In a two-finger gripper, each finger hangs on two parallel links so that it stays upright as it opens, and this is the link farther from the middle; with two in each gripper, ten are needed a year. It runs on fixed 4 mm steel pins, one in the gripper's frame and one in the finger, 66 mm apart, and both pins cross slots 17.6 mm wide. The neighbouring link is 16 mm wide, flares to 20 mm just below a gear 30 mm across round its pivot in the frame, and pivots 30 mm away; at the full swing of 40° the two centre lines come within 23 mm of each other, while the outer side is free. At the servo's stall the link carries up to 50 N along its length, indoors and dry.

Strength is no issue here: at an eye, 50 N act on (16 - 4.2) × 17 = 200 mm², or 0.25 MPa. What matters is that the finger does not wobble.

So the link nearly fills its slots. At 17 mm thick it leaves 0.3 mm on each side, and its long eyes guide it well: 0.2 mm of play over 17 mm lets the far end tilt by 0.8 mm at most. The bar is 16 mm wide with round ends, which at full swing keeps 7 mm between the bars and 6 mm where the neighbour flares, and 30 - 15 - 8 = 7 mm to the neighbour's gear at any swing. Two small lugs stand on the free outer side.

PETG slides well enough on steel pins for slow, light moves. The link is printed flat, so its layers run along the pull. Printed holes come out rough and tight, so both eyes are drilled to 4.2 mm.

The model, in CadQuery:

```python
"""Outer link."""

import cadquery as cq

PIN_EYE = 4.2
GRIP_LINK = 66
GRIP_LINK_W = 16
GRIP_LINK_T = 17


def grip_bar():
    """The bar of a gripper link: it hangs along -y from its pivot, and z is its thickness."""
    return (
        cq.Workplane("XY")
        .center(0, -GRIP_LINK / 2)
        .slot2D(GRIP_LINK + GRIP_LINK_W, GRIP_LINK_W, 90)
        .extrude(GRIP_LINK_T)
    )


# two lugs on its outer side
lugs = (
    cq.Workplane("XY")
    .pushPoints([(11, -8), (11, -37)])
    .rect(14, 7)
    .extrude(GRIP_LINK_T)
    .edges("|Z")
    .fillet(3)
)

link = (
    grip_bar()
    .union(lugs)
    .faces(">Z")
    .workplane(origin=(0, 0, 0))
    .pushPoints([(0, 0), (0, -GRIP_LINK)])
    .hole(PIN_EYE)
)

result = link
```
